This upright carries one end of the charge cooler and radiator, and joins fan shroud and outlet grille. It stands on a foot plate.

Heights are from the foot's top, lengths from its middle toward the air outlet. The cores' end faces lie in one plane. They take M10 screws from outside: the cooler at -60, heights 229 and 1,059; the radiator at 80 and 135, heights 74 and 1,224. The shroud bolts on at -170 and the grille at +170, each with four M8, 33 mm outside the cores' plane, at heights 179, 489, 799 and 1,109. The skid ends 83 mm outside that plane.

The cooling pack weighs about 165 kg and is lifted by slings near its top. At 0.8 g sideways this side takes 82.5 x 0.8 x 9.81 = 650 N, 644 mm up. It works in plant rooms. 300 a year.

Three planes have to be joined: the cores' ends, the shroud and the grille. A channel does this with two bends. Its web, 340 mm wide, lies on the cores, and its 63 mm flanges take shroud and grille. It opens away from the cores, so a spanner reaches every screw and nut from outside, and it stays 20 mm inside the skid's edge.

It is laser-cut from 4 mm S235, folded, welded to its foot and powder-coated. With all holes cut in the flat, no drilling jig is needed for 300 a year.

The cores brace the channel. Even if it stood alone, 650 N at 644 mm would make 419 N m at the foot. The section's modulus toward the flange edges is 9,200 mm3, which gives 46 MPa.

It is 1,329 mm high. A 22 mm hole in each flange, 28 mm below the top, takes the slings.

The model, in build123d:

```python
"""Radiator far side."""

from functools import cache
from build123d import *

BEND_R = {0.3: 0.3, 1: 1.5, 1.5: 2, 2: 2.5, 3: 4, 4: 5, 5: 6.5, 6: 8, 10: 15}  # inside radius by sheet thickness
CLEAR = {3: 3.4, 4: 4.5, 5: 5.5, 6: 6.6, 8: 9, 10: 11, 12: 13.5, 16: 17.5}
AXIS_Z = 525
SKID_H = 200
FAN_Z = 325
SIDE_X, SIDE_W, SIDE_Y, SIDE_FLANGE, SIDE_T, SIDE_TOP, SIDE_FOOT_T = 2350, 340, 542, 63, 4, 1535, 6
GUARD_BOLT_Y, GUARD_BOLT_Z = 575, (-465, -155, 155, 465)
COOLER_BOLTS = [(2460, z) for z in (435, 1265)]
RADIATOR_BOLTS = [(x, z) for x in (2600, 2655) for z in (280, 1430)]
ADD = Mode.ADD
CUT = Mode.SUBTRACT
X, Y, Z = Vector(1, 0, 0), Vector(0, 1, 0), Vector(0, 0, 1)


def outline(corners):
    """A polygon; a third number rounds that corner."""
    with BuildSketch() as sketch:
        Polygon(*[c[:2] for c in corners], align=None)
        for u, v, r in (c for c in corners if len(c) > 2):
            fillet(sketch.vertices().sort_by_distance((u, v, 0))[0], r)
    return sketch.sketch


def beside(points, t):
    """The line that runs t to the left of points."""
    left = [Z.cross(Vector(*b) - Vector(*a)).normalized() for a, b in zip(points, points[1:])]
    steps = [(m + n) * (t / (1 + m.dot(n))) for m, n in zip([left[0], *left], [*left, left[-1]])]
    return [(u + s.X, v + s.Y) for (u, v), s in zip(points, steps)]


def folded(points, t):
    """Section of a bent sheet: one face runs through points, the metal lies to its left."""
    face, back = list(points), beside(points, t)
    for k in range(1, len(points) - 1):
        a, b, c = (Vector(*p) for p in points[k - 1:k + 2])
        outer = (b - a).cross(c - b).Z > 0
        face[k], back[k] = (*face[k], BEND_R[t] + t * outer), (*back[k], BEND_R[t] + t * (not outer))
    return outline(face + back[::-1])


def shaped(section):
    return outline(section) if isinstance(section, list) else section


def along_z(section, z0, z1, mode=ADD):
    """Extrudes a section drawn in (x, y)."""
    extrude(Plane.XY.offset(z0) * shaped(section), z1 - z0, dir=Z, mode=mode)


def bosses(d, places, way, length, mode=ADD):
    add([Solid.make_cylinder(d / 2, length, Plane(p, z_dir=way)) for p in places], mode=mode)


def holes(d, places, way, depth):
    bosses(d, places, way, depth, CUT)


def on_x(x, spots):
    return [(x, y, z) for y, z in spots]


def mirrored(piece, plane):
    with BuildPart() as part:
        add(piece.mirror(plane))
    return part.part


FAN_AXIS_Z = AXIS_Z + FAN_Z
SIDE_MID, SIDE_Z = SIDE_X + SIDE_W / 2, SKID_H + SIDE_FOOT_T


@cache
def make_radiator_side():
    """The opposite upright, which opens toward -y; from the middle of the foot's top, on the web's face that meets the cores. The far side is its mirror image and opens toward +y."""
    half, height, bolt_y = SIDE_W / 2, SIDE_TOP - SIDE_Z, SIDE_Y - GUARD_BOLT_Y
    flange_bolts = [(bolt_y, FAN_AXIS_Z + z - SIDE_Z) for z in GUARD_BOLT_Z]
    with BuildPart() as part:
        along_z(folded([(half, -SIDE_FLANGE), (half, 0), (-half, 0), (-half, -SIDE_FLANGE)], SIDE_T), 0, height)
        holes(CLEAR[8], on_x(-half, flange_bolts), X, SIDE_W)
        holes(22, [(-half, bolt_y - 3, height - 28)], X, SIDE_W)  # sling holes
        holes(CLEAR[10], [(x - SIDE_MID, 0, z - SIDE_Z) for x, z in COOLER_BOLTS + RADIATOR_BOLTS], -Y, SIDE_T)
    return part.part


@cache
def make_radiator_far_side():
    return mirrored(make_radiator_side(), Plane.XZ)


result = make_radiator_far_side()
```
